- Job: two of these, one on each side, carry the pivot pin at the outer end of a lifting arm.
- Datum: the pin's axis, level and square to the arm.
- Arm: box tube 150 mm wide and 100 mm deep, corners of 10 mm radius. It ends 105 mm behind the axis, and a 5 mm cap closes it. The part joins the tube's flat side.
- Pin: 40 mm, ground. The joint between the two parts is 150 mm wide and turns through 35°.
- Load: up to 20 kN on each part at the pin, in any direction in the arm's plane.
- Room: a second arm lies 230 mm away, so stay within 90 mm of the axis in height.
- Indoors, dusty, 500,000 lifts.
- 120 a year.

The pin sits 100 mm beyond the closed end of the tube, so this part is a short cantilever. I make it from 15 mm S355 plate, laser-cut and welded flat on the tube's side. It runs 230 mm back from the pin, which leaves 125 mm lying on the tube for the welds.

The strip is 160 mm high on the tube, 30 mm past it above and below, and tapers from the cap to the round end. With 20 kN straight up or down, a strip 100 mm high, flush with the tube, would see 20,000 × 100 / (15 × 100² / 6) = 80 MPa at the cap. When the load turns from up to down, that is a swing of 160 MPa, and where the welds would end at that strip's edges the steel stands only about 70 MPa over 500,000 lifts. On the higher strip the weld ends, 50 mm from the middle, see 20,000 × 105 × 50 / (15 × 160³ / 12) = 21 MPa each way, a swing of 41 MPa.

Round the pin it narrows to a 60 mm radius, leaving 40 mm of steel beside the hole. Pin pressure is 20,000 / (40 × 15) = 33 MPa. Fillets of 120 mm radius lead from the taper into the round end without a notch.

The 40 mm hole is bored through both plates after welding, because welding would pull two finished holes out of line.

CAD program (CadQuery, mm):

```python
"""Fork plate, drawn lying flat: the pin's axis is z, and the arm lies toward -x."""

import cadquery as cq

ARM_TUBE_DEEP = 100
ARM_PLATE_T = 15
ARM_SHORT = 100  # from the pin's axis back to the tube's cap
FORK_L = 230
FORK_H = 160  # 30 past the tube above and below, so that the welds end well inside the edges
FORK_R = 60
PIN_D = 40


def make_fork_plate():
    upper = [(0, ARM_TUBE_DEEP / 2), (-ARM_SHORT, FORK_H / 2), (-FORK_L, FORK_H / 2)]
    round_end = cq.Workplane("XY").circle(FORK_R).extrude(ARM_PLATE_T)
    return (
        cq.Workplane("XY")
        .polyline(upper + [(x, -y) for x, y in upper[::-1]])
        .close()
        .extrude(ARM_PLATE_T)
        .union(round_end)
        .edges("|Z")
        .edges(cq.selectors.BoxSelector((-FORK_R, -FORK_R, -1), (-1, FORK_R, ARM_PLATE_T + 1)))
        .fillet(120)  # where the taper meets the round end
        .faces(">Z")
        .workplane(origin=(0, 0, 0))
        .hole(PIN_D)
    )


result = make_fork_plate()
```
